What joins a valve's stem to its sliding handle? This part, which turns 90° inside a fixed sleeve. Heights are from the sleeve's seating; x runs from the stem axis toward the knob.
- Sleeve: 25 mm bore, floor at 2.5 mm, top at 34.5 mm. The hub must keep it from lifting off. Three 7 mm holes, 45° apart and 25 mm high, take the rod's tip and lock it; a fourth, 9 mm high under the middle one, lets the stem's screw in.
- Stem: four flats, 9.45 mm across, full from 2 to 15 mm high, where it ends. A dimple at 9 mm, on the -x flat, takes an M5 × 8 cone-point screw.
- Rod: 9.95 mm, axis at 25 mm, sliding 4 mm toward +x. Its collar, 14.95 mm across and 4.5 mm long, starts at x = -11.46 mm when locked.
- Spring round the rod, pushing on the collar: 12.6 mm outside, 11.5 mm long locked, 6 mm solid.
- Loads: 13 N m; about 107 N at the knob, x = 122 mm.
- Yearly need: 1,500.

The hub is a plain 304 cylinder, 24.9 mm across, so the sleeve's bore steadies it. It stands 0.3 mm above the sleeve's floor: free to turn, yet the sleeve can't lift off.

The stem enters a 9.5 mm square socket, 13 mm deep. It is broached over a 9.7 mm pilot bore that runs on into the cross bore, so chips have somewhere to go. The tapped M5 hole sits opposite the knob, in line with the dimple.

The cross bore has three steps, all entered from the collar's side. The 15 mm step guides the collar and ends at x = -2.96 mm, which stops the rod after 4 mm. The 13 mm step houses the spring and ends at x = 4.5 mm, leaving it 7.5 mm long at full pull, clear of solid. Beyond that, about 7 mm of reamed 10 mm bore guides the rod. Collar and rod are thus held on both sides of the stem against the knob's side load.

CAD program (build123d, mm):

```python
"""Hub. Stands on z = 0, which is 2.8 mm above the sleeve's seating; the rod leaves toward +x."""

from math import sqrt
from build123d import *

EDGE = 0.5
SQUARE = 9.5
SLEEVE_H = 34.5
SLEEVE_BORE = 25
FLOOR = 2.5
ROD_Z = 25
SCREW_Z = 9
HUB_D, HUB_Z = SLEEVE_BORE - 0.1, FLOOR + 0.3
HUB_H = SLEEVE_H - HUB_Z
SOCKET_L, SOCKET_PILOT, SOCKET_MOUTH = 13, 9.7, 13.6
COLLAR_BORE, SPRING_BORE, SPRING_FLOOR = 15, 13, 4.5  # 7 mm of reamed guide lie beyond the spring
ROD_D = 10
COLLAR_L = 4.5
STROKE = 4
COLLAR_FACE = 10
COLLAR_X = -sqrt(SLEEVE_BORE**2 - COLLAR_FACE**2) / 2  # the collar's face rests on the sleeve's wall, between the holes
STOP_X = COLLAR_X + COLLAR_L + STROKE
SET_D = 5
UP = (Align.CENTER, Align.CENTER, Align.MIN)

with BuildPart() as hub:
    Cylinder(HUB_D / 2, HUB_H, rotation=(0, 0, 90), align=UP)
    chamfer(hub.edges().filter_by(GeomType.CIRCLE), EDGE)
    with Locations(Rot(X=180)):
        CounterSinkHole(SOCKET_PILOT / 2, SOCKET_MOUTH / 2, ROD_Z - HUB_Z, 90)
    Box(SQUARE, SQUARE, SOCKET_L, align=UP, mode=Mode.SUBTRACT)
    for d, floor, z in ((ROD_D, HUB_D, ROD_Z), (SPRING_BORE, SPRING_FLOOR, ROD_Z), (COLLAR_BORE, STOP_X, ROD_Z), (SET_D, 0, SCREW_Z)):
        with Locations((floor, 0, z - HUB_Z)):
            Cylinder(d / 2, 2 * HUB_D, rotation=(0, -90, 0), align=UP, mode=Mode.SUBTRACT)

result = hub.part
```
